Loops of fibre tube lie on the floor of a sealed box, under a tray that swings up. Something must keep them down when the tray moves, at four places, and let the crew tuck tubes in from the side. The floor can't be pierced.

At each place there is a boss, 7 mm across, with a 2.8 mm pilot hole; its top, 8.7 mm above the floor, is the datum. Behind it stands a rib 1.8 mm thick, from 3.2 to 9.2 mm off the boss's axis, rising 1.8 mm above the datum. The tray's underside is 5.5 mm above the datum. At the place nearest the ports, a pad 2.4 mm high crosses the floor, starting 7.5 mm from the boss's axis on the side away from the rib. The screw is a 3.5 x 9.5 mm thread-forming one, with a head 2.9 mm high. Loads are a few newtons from springy tubes. That makes 200,000 a year.

With the loads this small, a flat finger screwed to the boss does the job. It reaches 18 mm from the screw, so about 14 mm of it covers the tubes, with 8.7 mm under it to tuck them in. Over the pad nearest the ports, the outer 10.5 mm of the finger has only 6.3 mm under it, still enough for the usual tubes of 2 to 3 mm. It is 10 mm wide and 2 mm thick, and its 3 mm corner radii leave nothing sharp for a tube to catch on.

One screw alone would let the finger turn. A notch 2.1 mm wide in its heel drops over the rib behind the boss and keeps it pointing the right way, with about 0.14 mm of play a side.

Plate and screw head together stand about 5 mm high, under the tray's 5.5 mm. The hook is injection moulded in PC-ABS. Hole and notch both run straight through, so a plain two-part mould makes it.

The model, in FreeCAD:

```python
"""Slack hook."""

from math import radians, tan
import FreeCAD as App
import Part
from FreeCAD import Vector

DRAFT = 1
CLEAR_D = 3.9
HOOK_L = 18
HOOK_W = 10
HOOK_T = 2
HOOK_HEEL = 6.5
KEY_T = 2

CORNER_R = 3
inset = HOOK_T * tan(radians(DRAFT))


def polygon_face(points):
    return Part.Face(Part.makePolygon(points + points[:1]))


def rect_wire(x, length, width, z):
    points = [
        Vector(x - length / 2, -width / 2, z),
        Vector(x + length / 2, -width / 2, z),
        Vector(x + length / 2, width / 2, z),
        Vector(x - length / 2, width / 2, z),
    ]
    return Part.makePolygon(points + points[:1])


# Corner axes
x0 = -HOOK_HEEL + CORNER_R
x1 = HOOK_L - CORNER_R
y1 = HOOK_W / 2 - CORNER_R

# Drafted body: two crossing bars and a quarter cone in each corner
long_bar = polygon_face([
    Vector(-HOOK_HEEL, -y1, 0),
    Vector(HOOK_L, -y1, 0),
    Vector(HOOK_L - inset, -y1, HOOK_T),
    Vector(-HOOK_HEEL + inset, -y1, HOOK_T),
]).extrude(Vector(0, 2 * y1, 0))
wide_bar = polygon_face([
    Vector(x0, -HOOK_W / 2, 0),
    Vector(x0, HOOK_W / 2, 0),
    Vector(x0, HOOK_W / 2 - inset, HOOK_T),
    Vector(x0, -HOOK_W / 2 + inset, HOOK_T),
]).extrude(Vector(x1 - x0, 0, 0))

quarter = Part.makeCone(
    CORNER_R, CORNER_R - inset, HOOK_T, Vector(0, 0, 0), Vector(0, 0, 1), 90
)
corners = [
    quarter.rotated(Vector(0, 0, 0), Vector(0, 0, 1), angle).translated(Vector(x, y, 0))
    for x, y, angle in [(x1, y1, 0), (x0, y1, 90), (x0, -y1, 180), (x1, -y1, 270)]
]
hook = long_bar.multiFuse([wide_bar] + corners).removeSplitter()

# Key slot, widening towards the top
spread = 2 * inset
key_slot = Part.makeLoft(
    [
        rect_wire(-HOOK_HEEL, 6.6, KEY_T + 0.1, 0),
        rect_wire(-HOOK_HEEL, 6.6 + spread, KEY_T + 0.1 + spread, HOOK_T),
    ],
    True,
    True,
)
screw_hole = Part.makeCylinder(CLEAR_D / 2, HOOK_T)

result = hook.cut(key_slot).cut(screw_hole)
Part.show(result)
```
